- Sleeve that hides a robot's neck mechanism between chest and head.
- Datum: the neck's axis, and the seat of the collar that holds the sleeve.
- The collar is an oval of about 99 mm across by 93 fore and aft, 9 mm high. A bead 0.6 mm proud runs round it from 7 mm up. A 4.8 mm band closes round the sleeve below the bead.
- The chest's neck opening, an oval of 105 by 100, surrounds the sleeve from about 8 to 15 mm up, above the band.
- Inside, the upright mechanism sweeps a radius of 38 mm as the head turns 60 degrees each way. When the head nods 25 degrees or leans 20, it presses outward near the top.
- The chin hangs down to 61 mm, 56 mm ahead of the axis. The skull's underside is about 116 mm up at the back.
- Pupils will touch it.
- 50 a year.

The neck moves on three axes, so the sleeve is held only at its foot, and its upper rim is free to yield. That asks for a soft material: silicone, 2 mm thick, pressed in a simple mould.

At the foot the inside follows the collar's oval. The band presses the sleeve in under the bead, so it can't ride up. Above the band the outside leaves about 2 mm to the chest's opening.

Upward the sleeve narrows to about 86 mm across. That keeps its inside some 2.5 mm off the mechanism when the head only turns. It also gives the mould its draft: the core leaves through the lower rim, where the mould parts.

The top is cut at a slant of 19 degrees, about 72 mm high at the throat and 103 at the nape. It stays low behind the chin and still ends below the skull. Three ribs, 0.8 mm high, mark the throat.

CAD program (CadQuery, mm):

```python
"""Neck boot."""

import math
import cadquery as cq

RELIEF = 0.8
NECK_BOOT = [(-6, 52, -49, 49, 2), (14, 50, -48, 48, 2), (45, 45, -45, 47.5, 2), (80, 43, -43, 47, 2.15), (112, 42, -42, 46.5, 2.25)]
BOOT_T = 2
THROAT_PITCH, THROAT_RIB_W, THROAT_Z = 6.5, 2.5, (17, 38)  # three ribs on the throat
FAR = 2000


def eased(keys, rows, at):
    """The row at a key, on curves that pass through the rows and never overshoot them."""
    k = min(max(sum(key <= at for key in keys) - 1, 0), len(keys) - 2)
    h = keys[k + 1] - keys[k]
    t = min(max((at - keys[k]) / h, 0), 1)

    def slope(j, i):
        p, q = ((rows[n + 1][i] - rows[n][i]) / (keys[n + 1] - keys[n]) for n in (max(j - 1, 0), min(j, len(keys) - 2)))
        return 2 * p * q / (p + q) if p * q > 0 else 0

    return [(1 + 2 * t) * (1 - t) ** 2 * a + t * (1 - t) ** 2 * h * slope(k, i) + t * t * (3 - 2 * t) * b + t * t * (t - 1) * h * slope(k + 1, i) for i, (a, b) in enumerate(zip(rows[k], rows[k + 1]))]


def sections(rows, inset, step):
    """Evenly spaced rows (z, x0, x1, y0, y1, fullness), set in from the surface by inset."""
    rows = [(z, -x, x, y0, y1, n) for z, x, y0, y1, n in rows]
    run = [0]
    for a, b in zip(rows, rows[1:]):
        run.append(run[-1] + math.hypot(b[0] - a[0], max(abs(b[i] - a[i]) for i in range(1, 5))))
    count, out = max(round(run[-1] / step), 10), []
    for k in range(count + 1):
        a, row, b = (eased(run, rows, run[-1] * k / count + d) for d in (-4, 0, 4))
        flare = [(-1) ** i * (b[i] - a[i]) / (b[0] - a[0]) for i in range(1, 5)]
        rise = inset * math.sin(math.atan(sum(flare) / 4))
        out.append((row[0] + rise, *(row[i] + (-1) ** i * (s * rise - inset * math.hypot(1, s)) for i, s in enumerate(flare, 1)), row[5]))
    low, high = rows[0][0] + inset, rows[-1][0] - inset
    inner = [r for r in out[1:-1] if low + 0.5 < r[0] < high - 0.5]
    return [(low, *out[out.index(inner[0]) - 1][1:]), *inner, (high, *out[out.index(inner[-1]) + 1][1:])]


def sculpt(rows, inset=0.0, step=9, points=24):
    """A smooth solid along z through the rows."""
    wires = []
    for z, x0, x1, y0, y1, n in sections(rows, inset, step):
        ring = []
        for k in range(points):
            t = math.tau * k / points
            u, v = -math.sin(t), math.cos(t)
            r = (abs(u) ** n + abs(v) ** n) ** (-1 / n)
            ring.append(cq.Vector((x0 + x1 + (x1 - x0) * r * u) / 2, (y0 + y1 + (y1 - y0) * r * v) / 2, z))
        edge = cq.Edge.makeSpline(ring, periodic=True, parameters=list(range(points + 1)))
        wires.append(cq.Wire.assembleEdges([edge]))
    return cq.Workplane(obj=cq.Solid.makeLoft(wires))


def boot_top():
    """What lies above the neck boot's slanted rim."""
    return cq.Workplane("YZ").polyline([(-120, 46), (120, 128), (120, 200), (-120, 200)]).close().extrude(120, both=True)


def boot_body():
    ribs = (
        cq.Workplane("XZ", origin=(0, -40, 0))
        .pushPoints([(k * THROAT_PITCH, sum(THROAT_Z) / 2) for k in (-1, 0, 1)])
        .slot2D(THROAT_Z[1] - THROAT_Z[0] + THROAT_RIB_W, THROAT_RIB_W, 90)
        .extrude(20)
        .intersect(sculpt(NECK_BOOT, -RELIEF))
    )
    below = cq.Workplane("XY").rect(2 * FAR, 2 * FAR).extrude(-FAR)
    return sculpt(NECK_BOOT).union(ribs).cut(below)


result = boot_body().cut(sculpt(NECK_BOOT, BOOT_T)).cut(boot_top())
```
